The controller's main housing is also the robot's torso. 20,000 a year, indoors, handled by children.

Datum: output axis at mid-width; x forward, y left, z up.
- Kit plates: faces y ±30 and z 102. Rivet holes 7.2, recess 9.4, catching 4 deep. Sides: x 0, ±12, z 24–96 by 12; also x ±12, z −12. Top: x 0, −12, y 0, ±12. Small holes 4, recess 5.2 x 0.8: sides x ±6, z 30–90 by 12; top x −6, y ±6.
- Gearbox, from the front: x ±15.9, z −14 to 20; bearings Ø10 to each side face; pin caps Ø4.2 at x ±4, z 9.7, to y ±28.4.
- Three LR6, from the back: pitch 14.5, axes x −8.6; contacts 0.4 thick at z 22.2 and 77.6.
- Door: 45 wide, z 21.5–78, slides 1.4; hook z 17.9, M2 screw z 83, in an insert Ø3 x 4 at x −11 to −7.
- Board: back at x 7; screws y ±18.5, z 36.
- Front cover: face x 18; screws (±19.5, 85), (±19, −13.7).
- Sensor window: 34 x 12 x 6, top front.
- Button: Ø6.4 at y −11, z 86.

The gearbox, board, window and cover go in from the front, so the case is one deep box open there. Translucent PC is tough enough for walls that take snapping rivets, and lets children see inside. It is injection moulded, with four side cores for the outer walls and their holes.

The rivets set the side walls: about 4 mm, so that barbs catch behind them. The back needs only 2 mm. At the front rim the bottom is 1.5 mm and the top 1.2 mm; the top is thickened to 4 mm under the neck's holes.

The battery bay is a tub sunk into the back, with skins of about 1.5 mm. Scalloped ribs cradle the cells and lipped slots hold the contacts. Slots 10.2 mm wide, open to the front, let the output bearings slide in; grooves do the same for the pin caps. The door's screw passes a slot 1.4 mm longer than its width, so the undone screw can move with the door.

The part in build123d (millimetres):

```python
"""Case. Drawn from the brief's origin, but with x to the left, y up and z forward: the brief's y, z and x."""

from functools import cache
from math import acos, atan2, cos, degrees, dist, radians, sin, tan
from build123d import *

PITCH = 12
LAYER = 6  # thickness of a plate
HOLE_D, RECESS_D, RECESS_H = 7.2, 9.4, 2
SMALL_D, SMALL_RECESS_D, SMALL_RECESS_H = 4, 5.2, 0.8
LEAD_IN = 0.25
DRAFT = 0.6
RUN = 0.2  # between faces that turn on each other
TOP_ROW = 8 * PITCH
FRAME_Z = 2 * PITCH
RIGHT, LEFT = -1, 1
SIDES = {RIGHT: "right", LEFT: "left"}
CASE_W, CASE_D, CASE_R, CASE_EDGE = 60, 36, 4.5, 0.8
CASE_TOP = TOP_ROW + LAYER
CASE_BOTTOM = -18
BACK, FRONT = -CASE_D / 2, CASE_D / 2
WINDOW_W = 34
WINDOW_T = 6
DOOR_TOP, DOOR_SLIDE, DOOR_T, SEAM_L = 78, 1.4, 1.5, 3
FIT = 0.1  # a side, between mouldings
WALL, THIN_WALL, RIB = 2, 1.5, 1.2
HOLED_WALL = LAYER - RECESS_H  # a rivet's barb catches behind it
CORNER_R = 0.8  # inside corners between walls
GATE_NOTCH = 6  # in the bottom wall's rim, for the stub of the front cover's gate
ROOM_W, ROOM_BOTTOM, ROOM_TOP = CASE_W - 2 * HOLED_WALL + 2 * FIT, CASE_BOTTOM + THIN_WALL, CASE_TOP - RIB
DRAW_W, DRAW_H = 8.2, 0.2  # a land behind the side plates' rivets takes up their end play
COVER_T = 1.9
NECK_PAD_X = 5.7
PILOT_D = 1.8
CLEAR_D = 2.4
BOSS_D = 4.5
WELL_D, WELL_OUT_D, WELL_H = 4.5, 6.6, 2  # a screw head sinks into a well
CASE_SCREWS = [(s * y, z) for y, z in ((19.5, 85), (19, -13.7)) for s in SIDES]
BOARD_SCREWS = [(s * 18.5, 36) for s in SIDES]
BOARD_X = 7
CELL_D, CELL_L, CELL_PITCH, CELL_X = 14.3, 50.3, 14.5, -8.6  # IEC LR6
BAY_W, BAY_BOTTOM, BAY_FLOOR, BAY_LEDGE, BAY_R = 43.6, 22.2, -1.2, 0.7, 1.2
CRADLE_PITCH, CRADLE_H = 28, 3
CONTACT_T = 0.4
CONTACT_W = 10
DOME_H = 1.2
SPRING_FITTED = 3.1
TAG_W = 2.4
SLOT_W = 1
SLOT_H = 9
BAY_L = CELL_L + 2 * CONTACT_T + DOME_H + SPRING_FITTED
BAY_TOP, BAY_Z = BAY_BOTTOM + BAY_L, BAY_BOTTOM + BAY_L / 2
DOOR_SCREW_Z, HOOK_W, HOOK_Z = 83, 12, 17.9
WAIST_L = 5
INSERT_D, INSERT_L = 3, 4
INSERT_X = BACK + WELL_H + WAIST_L
BUTTON_AT = (-11, 86)
BUTTON_D = 6.4
MOTOR_AT = (-8, 0)
PINION, WHEEL = (0.5, 9, 0.35, 0.9), (0.5, 33, -0.35, 0.9)
PIN_BOSS_D = 4.2
BEARING_D = 10
CENTRES = PINION[0] * (PINION[1] + WHEEL[1]) / 2
MAX_Z = (Align.CENTER, Align.CENTER, Align.MAX)


def polar(centre, r, angle):
    return centre[0] + r * cos(radians(angle)), centre[1] + r * sin(radians(angle))


def bearing(a, b):
    return degrees(atan2(b[1] - a[1], b[0] - a[0]))


def apex(a, b, length):
    """The point that is length away from both a and b, left of the way from a to b."""
    return polar(a, length, bearing(a, b) + degrees(acos(dist(a, b) / (2 * length))))


IDLER_AT = apex(MOTOR_AT, (0, 0), CENTRES)


def post(d, z0, z1, draft=DRAFT, end_r=0):
    """A round boss or core, d across at z0 and drafted toward z1, where its edge may be rounded."""
    end = d / 2 - abs(z1 - z0) * tan(radians(draft))
    with BuildPart() as part:
        with BuildSketch(Plane.XZ) as section:
            Polygon((0, z0), (d / 2, z0), (end, z1), (0, z1), align=None)
            if end_r:
                fillet(section.vertices().sort_by_distance((end, z1))[0], end_r)
        revolve(axis=Axis.Z)
    return part.part


def pad(w, y0, y1, z0, z1, r=0, draft=DRAFT, end_r=0):
    """A rib, pad or pocket, w wide from y0 to y1 at z0 and drafted toward z1, where its edges may be rounded."""
    with BuildPart() as part:
        with BuildSketch(), Locations((0, (y0 + y1) / 2)):
            RectangleRounded(w, y1 - y0, r) if r else Rectangle(w, y1 - y0)
        extrude(amount=abs(z1 - z0), taper=draft)
        if end_r:
            fillet(part.edges().group_by(Axis.Z)[-1], end_r)
        if z1 < z0:
            mirror(about=Plane.XY, mode=Mode.REPLACE)
    return part.part.moved(Pos(0, 0, z0))


@cache
def hole(d=HOLE_D, recess_d=RECESS_D, recess_h=RECESS_H, t=LAYER, ends=2):
    """A kit hole through a plate that lies about z = 0, recessed at the top or at both ends."""
    top = [(d / 2, t / 2 - recess_h), (recess_d / 2, t / 2 - recess_h), (recess_d / 2, t / 2 - LEAD_IN), (recess_d / 2 + LEAD_IN, t / 2), (0, t / 2)]
    bottom = [(r, -z) for r, z in reversed(top)] if ends == 2 else [(0, -t / 2), (d / 2, -t / 2)]
    with BuildPart() as part:
        with BuildSketch(Plane.XZ):
            Polygon(*bottom, *top, align=None)
        revolve(axis=Axis.Z)
    return part.part


def small_hole(t=LAYER, ends=2):
    return hole(SMALL_D, SMALL_RECESS_D, SMALL_RECESS_H, t, ends)


CASE_ROWS = range(2 * PITCH, TOP_ROW + 1, PITCH)
BRIDGES = [(-end * CELL_PITCH / 2, CONTACT_W + CELL_PITCH, end) for end in (1, -1)]
END_CONTACTS = [(end * CELL_PITCH, CONTACT_W, end) for end in (1, -1)]
DOOR_W, DOOR_BOTTOM = BAY_W + 2 * BAY_LEDGE, BAY_BOTTOM - BAY_LEDGE
CUP_FLOOR = BACK + WELL_H + RIB
GROOVE_SPAN, IDLER_GROOVE = CASE_W - 2 * RIB, PIN_BOSS_D + 4 * RUN


def side_openings(s):
    """Rivet holes, the end of the door's seam and the slot for the output bearing in one side of the case."""
    wall = Plane((s * (CASE_W - LAYER) / 2, 0, 0), x_dir=(0, 1, 0), z_dir=(s, 0, 0))
    with BuildPart() as part:
        with Locations(wall):
            with Locations(*[(z, k * PITCH) for z in CASE_ROWS for k in (-1, 0, 1)]):
                add(hole(ends=1))
            with Locations(*[(z + PITCH / 2, k * PITCH / 2) for z in CASE_ROWS[:-1] for k in SIDES]):
                add(small_hole(ends=1))
            with Locations(*[(-PITCH, k * PITCH) for k in SIDES]):  # under the gearbox, for builds without the motor wheel
                add(hole(ends=1))
            with Locations((DOOR_TOP + DOOR_SLIDE / 2, s * (BACK + SEAM_L / 2), LAYER / 2)):
                Box(DOOR_SLIDE, SEAM_L, RECESS_H, align=MAX_Z)
        with BuildSketch(wall), Locations((0, s * FRONT / 2)):
            SlotCenterToCenter(FRONT, BEARING_D + 2 * FIT, rotation=90)
        extrude(amount=LAYER / 2, both=True)
    return part.part


def top_openings():
    """Rivet holes for the neck, and the notch for the sensor window."""
    wall = Plane((0, CASE_TOP - LAYER / 2, 0), x_dir=(1, 0, 0), z_dir=(0, 1, 0))
    with BuildPart() as part:
        with Locations(wall), Locations((0, PITCH / 2)):
            with GridLocations(PITCH, PITCH, 3, 2):
                add(hole(ends=1))
            with GridLocations(PITCH, 0, 2, 1):
                add(small_hole(ends=1))
        with Locations((0, CASE_TOP, FRONT)):
            Box(WINDOW_W + 2 * FIT, LAYER, WINDOW_T + FIT, align=(Align.CENTER, Align.MAX, Align.MAX))
    return part.part


def cradle():
    """A scalloped rib across the bay's floor."""
    with BuildPart() as part:
        add(pad(BAY_W + 1, -RIB / 2, RIB / 2, BAY_FLOOR, BAY_FLOOR - CRADLE_H))
        with Locations(*[(k * CELL_PITCH, 0, CELL_X) for k in (-1, 0, 1)]):
            Cylinder(CELL_D / 2 + FIT / 2, 2 * RIB, rotation=(90, 0, 0), mode=Mode.SUBTRACT)
    return part.part


def contact_slot(width):
    """Two lipped ribs on an end wall at y = 0, between which a contact's barbs bite. The lips stop a jolted cell before its spring is solid."""
    mouth = BAY_FLOOR - SLOT_H
    with BuildPart() as part:
        add(pad(width + 2 * RIB + RUN, -SLOT_W, SLOT_W + RIB + FIT, BAY_FLOOR, mouth))
        add(pad(width + RUN, -2 * SLOT_W, SLOT_W + FIT, mouth, BAY_FLOOR), mode=Mode.SUBTRACT)
        add(pad(width - 2 * SLOT_W, 0, 2 * (SLOT_W + RIB), mouth, BAY_FLOOR), mode=Mode.SUBTRACT)
    return part.part


floor, well_floor = BACK + WALL, BOARD_X - WALL
spread = 2 * tan(radians(DRAFT))  # growth across a drafted feature for each mm of its height
bay_h = BAY_FLOOR - BACK
with BuildPart() as part:
    add(pad(CASE_W, CASE_BOTTOM, CASE_TOP, BACK, FRONT, CASE_R, draft=0))
    fillet(part.edges().filter_by(Plane.XY), CASE_EDGE)
    add(pad(ROOM_W, ROOM_BOTTOM, ROOM_TOP, FRONT, floor, CASE_EDGE), mode=Mode.SUBTRACT)
    add(pad(WINDOW_W + 2, CASE_TOP - HOLED_WALL, CASE_TOP - FIT, floor, NECK_PAD_X))
    add(pad(GATE_NOTCH, CASE_BOTTOM - WALL, ROOM_BOTTOM + WALL, FRONT, FRONT - COVER_T), mode=Mode.SUBTRACT)

    # Grooves for the caps over the idler pins, and lands for the side plates' rivets
    # The rear rivet's barbs stay 0.1 up their slope, and hold about 10 N against the 6 N that the robot's weight asks.
    with Locations((0, IDLER_AT[1])):
        add(pad(GROOVE_SPAN, -IDLER_GROOVE / 2, IDLER_GROOVE / 2, FRONT, -abs(IDLER_AT[0]) - IDLER_GROOVE / 2), mode=Mode.SUBTRACT)
    land = ROOM_W / 2 - DRAW_H - (FRONT - floor) * spread / 2
    with Locations(*[(s * (land + WALL / 2), FRAME_Z) for s in SIDES]):
        add(pad(WALL, -DRAW_W / 2, DRAW_W / 2, floor, FRONT - COVER_T - FIT))

    # Battery bay with cradles and slots for the contacts
    skin = THIN_WALL + bay_h * spread / 2
    add(pad(BAY_W + 2 * skin, BAY_BOTTOM - skin, BAY_TOP + skin, floor, BAY_FLOOR + THIN_WALL, BAY_R + THIN_WALL, end_r=CORNER_R + THIN_WALL))
    back_wall = part.faces().filter_by_position(Axis.Z, floor - FIT, floor + FIT).sort_by(SortBy.AREA)[-1]
    fillet(back_wall.inner_wires().edges(), CORNER_R)
    add(pad(ROOM_W, DOOR_TOP, DOOR_TOP + DOOR_SLIDE + RIB, floor, floor + RIB))
    with Locations((0, DOOR_SCREW_Z)):
        add(pad(WELL_OUT_D + 3, -WELL_OUT_D / 2 - RIB, WELL_OUT_D / 2 + DOOR_SLIDE + THIN_WALL, floor, CUP_FLOOR + THIN_WALL, THIN_WALL))
        add(pad(2 * INSERT_D + RUN, BAY_TOP - WALL - DOOR_SCREW_Z, INSERT_D + DOOR_SLIDE, floor, INSERT_X + INSERT_L, WALL))
    flare = bay_h * spread / 2
    add(pad(BAY_W + 2 * flare, BAY_BOTTOM - flare, BAY_TOP + flare, BACK, BAY_FLOOR, BAY_R, end_r=CORNER_R), mode=Mode.SUBTRACT)
    with Locations((0, BAY_Z)), GridLocations(0, CRADLE_PITCH, 1, 2):
        add(cradle())
    for y, width, end in BRIDGES + END_CONTACTS:
        with Locations(Pos(y, BAY_Z + end * BAY_L / 2) * Rot(0, 0, 90 + 90 * end)):
            add(contact_slot(width))
            add(pad(width, 0, SLOT_W, BAY_FLOOR - SLOT_W, BAY_FLOOR, draft=0), mode=Mode.SUBTRACT)  # the contact's foot stands in a square seat
            if width == CONTACT_W:
                Box(TAG_W + 2 * RUN, SLOT_W, 2 * (THIN_WALL - BAY_FLOOR), align=(Align.CENTER, Align.MIN, Align.CENTER), mode=Mode.SUBTRACT)

    # Seat for the door; the room in which it slides open runs across the back as a seam
    with BuildSketch(Plane.XY.offset(BACK)):
        with Locations((0, DOOR_BOTTOM - FIT)):
            Rectangle(DOOR_W + 2 * FIT, DOOR_TOP + DOOR_SLIDE - DOOR_BOTTOM + FIT, align=(Align.CENTER, Align.MIN))
        with Locations((0, DOOR_TOP)):
            Rectangle(CASE_W, DOOR_SLIDE, align=(Align.CENTER, Align.MIN))
            Rectangle(WELL_OUT_D + 2 * RUN, DOOR_SCREW_Z - DOOR_TOP, align=(Align.CENTER, Align.MIN))
        with Locations((0, HOOK_Z - FIT)):
            Rectangle(HOOK_W + 2 * RUN, DOOR_BOTTOM - HOOK_Z, align=(Align.CENTER, Align.MIN))
    extrude(amount=DOOR_T, mode=Mode.SUBTRACT)
    with BuildSketch(Plane.XY.offset(BACK)), Locations((0, DOOR_SCREW_Z + DOOR_SLIDE / 2)):
        SlotCenterToCenter(DOOR_SLIDE, WELL_OUT_D + 2 * RUN, rotation=90)
    extrude(amount=CUP_FLOOR - BACK, mode=Mode.SUBTRACT)
    add(pad(HOOK_W + 2 * RUN, HOOK_Z - FIT, BAY_BOTTOM - skin, BACK, floor + CORNER_R, draft=0), mode=Mode.SUBTRACT)  # the hook's way, through wall and corner
    with Locations((0, DOOR_SCREW_Z)):  # the undone screw hangs in a slot, so that the door can slide with it
        add(pad(CLEAR_D, -CLEAR_D / 2, CLEAR_D / 2 + DOOR_SLIDE, CUP_FLOOR, INSERT_X, CLEAR_D / 2 - FIT), mode=Mode.SUBTRACT)
        add(post(INSERT_D, INSERT_X + INSERT_L, INSERT_X, 0), mode=Mode.SUBTRACT)
    with Locations(BUTTON_AT):
        add(post(BUTTON_D + 2 * RUN, BACK, floor, 0), mode=Mode.SUBTRACT)

    # Screw wells for the front cover and bosses for the board
    with Locations(*CASE_SCREWS):
        add(post(WELL_OUT_D + (BOARD_X - floor) * spread, floor, BOARD_X))
        add(post(WELL_D + (well_floor - BACK) * spread, BACK, well_floor), mode=Mode.SUBTRACT)
        add(post(CLEAR_D, well_floor, BOARD_X, 0), mode=Mode.SUBTRACT)
    with Locations(*BOARD_SCREWS):
        add(post(BOSS_D, BAY_FLOOR + THIN_WALL, BOARD_X))
        add(post(PILOT_D, BOARD_X, BAY_FLOOR + THIN_WALL + 0.5), mode=Mode.SUBTRACT)
    add([side_openings(RIGHT), side_openings(LEFT), top_openings()], mode=Mode.SUBTRACT)

result = part.part
```
